Settings on a camera are changed by rolling this part with the thumb, which may press on it with 5 N. It sits on an encoder's 3 mm shaft, which has a flat 1 mm from its axis and ends 3.9 mm from the encoder's face; above the axis, the body's wall lies from 3.1 to 4.3 mm and has a slot 13.8 mm long, from 0.1 to 4.2 mm in front of that face on the shaft side, and a rubber pad on it reaches 5.1 mm and is open for 12.3 mm. About 2 mm should show above the pad, a circuit board lies 8.4 mm below the axis, and the yearly number is 100,000.

The wheel is 14.6 mm across, so it stands 7.3 - 5.1 = 2.2 mm above the pad. It clears the ends of both openings by about 0.25 mm, and the board by 1.1 mm. At 3.5 mm wide it keeps 0.3 mm from each side of the slot and ends level with the shaft.

It is moulded in black PC-ABS. Thirty-two teeth, 0.4 mm deep, run straight across the rim, so they give grip and still draw from an open-and-shut mould.

A solid wheel would sink as it cools. One side is therefore hollowed by 2 mm, which leaves a 1.5 mm web, a rim of at least 1.4 mm and a 5.4 mm hub.

The bore is 3.1 mm with a matching flat. The flat carries the torque, and the 0.1 mm of room takes the glue that holds the wheel on its shaft.

The part in CadQuery (millimetres):

```python
"""Thumb wheel: z runs out along the shaft's axis, and z = 0 is the hollowed side, 0.4 mm in front of the encoder's face."""

from math import cos, radians, sin, sqrt
import cadquery as cq

BOND = 0.1
DRAFT = 0.6
SHAFT_D = 3
SHAFT_FLAT = 1
HUB_D = 5.4
WHEEL_D = 14.6
WHEEL_Y = (100, 103.5)


def shaft_section(play=0):
    r = (SHAFT_D + play) / 2
    flat = SHAFT_FLAT + play / 2
    half = sqrt(r**2 - flat**2)
    return cq.Workplane("XY").moveTo(flat, -half).threePointArc((-r, 0), (flat, half)).close()


def knurl(d, teeth):
    return [((d / 2 - 0.4 * (k % 2)) * cos(radians(180 * k / teeth)), (d / 2 - 0.4 * (k % 2)) * sin(radians(180 * k / teeth))) for k in range(2 * teeth)]


width = WHEEL_Y[1] - WHEEL_Y[0]
wheel = cq.Workplane("XY").polyline(knurl(WHEEL_D, 32)).close().extrude(width, taper=DRAFT)
recess = cq.Workplane("XY").circle((WHEEL_D - 3.6) / 2).extrude(width - 1.5, taper=1)
hub = cq.Workplane("XY").workplane(offset=-width, invert=True).circle(HUB_D / 2).extrude(width, taper=1)
bore = shaft_section(BOND).extrude(width)

result = wheel.cut(recess).union(hub).cut(bore)
```
